- The wooden handle on a stapler's lid, pressed by hand with up to 150 N at y 55.
- Datum: hinge axis; y forward, z up, in the lid's frame. At rest the lid slopes up 12.5°.
- It is fixed over a steel channel, 15.2 mm wide, top at z 7.4, from y −2.6 to a square end at y 56; its ears, round the hinge, reach back to y −3.9 and down to z −3.9.
- Four rivet heads stand on the channel, 3.5 mm across and 1.2 mm high: on the centre line at y 2 and 8, and at y 42, 3.1 mm either side.
- The hinge pin's heads, 3.6 mm across, reach 8.1 mm off centre and should be hidden.
- The magazine's nose, 11.3 mm wide, swings inside at up to 56.4 mm radius.
- The opened lid stops on its flat rear face, at y −3.5.
- Room: 30 mm wide; top front edge at most 29 mm above the axis at rest.
- Indoors, dry to damp; 20,000 a year.

Cherry, oiled outside, is pleasant to press and keeps its strength in thin walls. The block is 23 mm wide, 65.5 mm long and 15.2 mm high, routed in two set-ups, groove first. Its top front edge comes 24.7 mm above the axis.

The groove is 15.5 mm wide, which leaves 0.15 mm a side for glue and walls of 3.75 mm. Its ceiling at z 7.4 lies on the steel, so the press goes straight into it. The cutter leaves 3.2 mm corner radii; by running on to y 58.5 the groove clears the channel's square end. It is open at the rear, where the channel's ears stand out 0.4 mm.

Shallow scallops, 0.75 mm deep, hide the pin's heads and still leave 3.0 mm of wood. Four sinks, 4 mm across and 1.3 mm deep, clear the rivets, again with 3.0 mm above. The glue faces stay free of oil. Outer edges are broken 0.6 mm.

CAD program (CadQuery, mm):

```python
"""Wood cap."""

import cadquery as cq

CAP_W, CAP_REAR, CAP_FRONT, CAP_LOW, CAP_TOP, CAP_EDGE = 23, -3.5, 62, -3.5, 11.7, 0.6
FRONT_BOW, FRONT_R = 1.8, 1.5
GROOVE_W = 15.5
GROOVE_END, GROOVE_R = 58.5, 3.2
SCALLOP_R, SCALLOP_DEPTH, SCALLOP_TOP = 5, 0.75, 2.5  # room for the pin's heads
SINK_D, SINK_DEPTH = 4, 1.3  # room for the rivets' heads
DRIVER_RIVETS, LEAF_RIVETS = [(-3.1, 42), (3.1, 42)], [(0, 2), (0, 8)]
RIVETS = LEAF_RIVETS + DRIVER_RIVETS
ARM_TOP = 7.4


def wood_block(width, rear, front, edge, height):
    """A block with a square rear with broken corners, and a bowed front."""
    x, y = width / 2, front - FRONT_BOW
    return (
        cq.Workplane("XY")
        .moveTo(-x, y)
        .lineTo(-x, rear)
        .lineTo(x, rear)
        .lineTo(x, y)
        .threePointArc((0, front), (-x, y))
        .close()
        .extrude(height)
        .edges("|Z").edges(">Y").fillet(FRONT_R)
        .edges("|Z").edges("<Y").chamfer(edge)
    )


groove = (
    cq.Workplane("XY", origin=(0, CAP_REAR, CAP_LOW))
    .box(GROOVE_W, GROOVE_END - CAP_REAR, ARM_TOP - CAP_LOW, centered=(True, False, False))
    .edges("|Z").edges(">Y").fillet(GROOVE_R)
)
scallops = (
    cq.Workplane("XY", origin=(0, 0, CAP_LOW))
    .slot2D(GROOVE_W + 2 * SCALLOP_DEPTH, 2 * SCALLOP_R)
    .extrude(SCALLOP_TOP - CAP_LOW)
)
sinks = (
    cq.Workplane("XY", origin=(0, 0, ARM_TOP))
    .pushPoints(RIVETS)
    .circle(SINK_D / 2)
    .extrude(SINK_DEPTH)
)

cap = (
    wood_block(CAP_W, CAP_REAR, CAP_FRONT, CAP_EDGE, CAP_TOP - CAP_LOW)
    .translate((0, 0, CAP_LOW))
    .cut(groove)
    .faces("<Z or >Z").edges().chamfer(CAP_EDGE)
    .cut(scallops)
    .cut(sinks)
)

result = cap
```
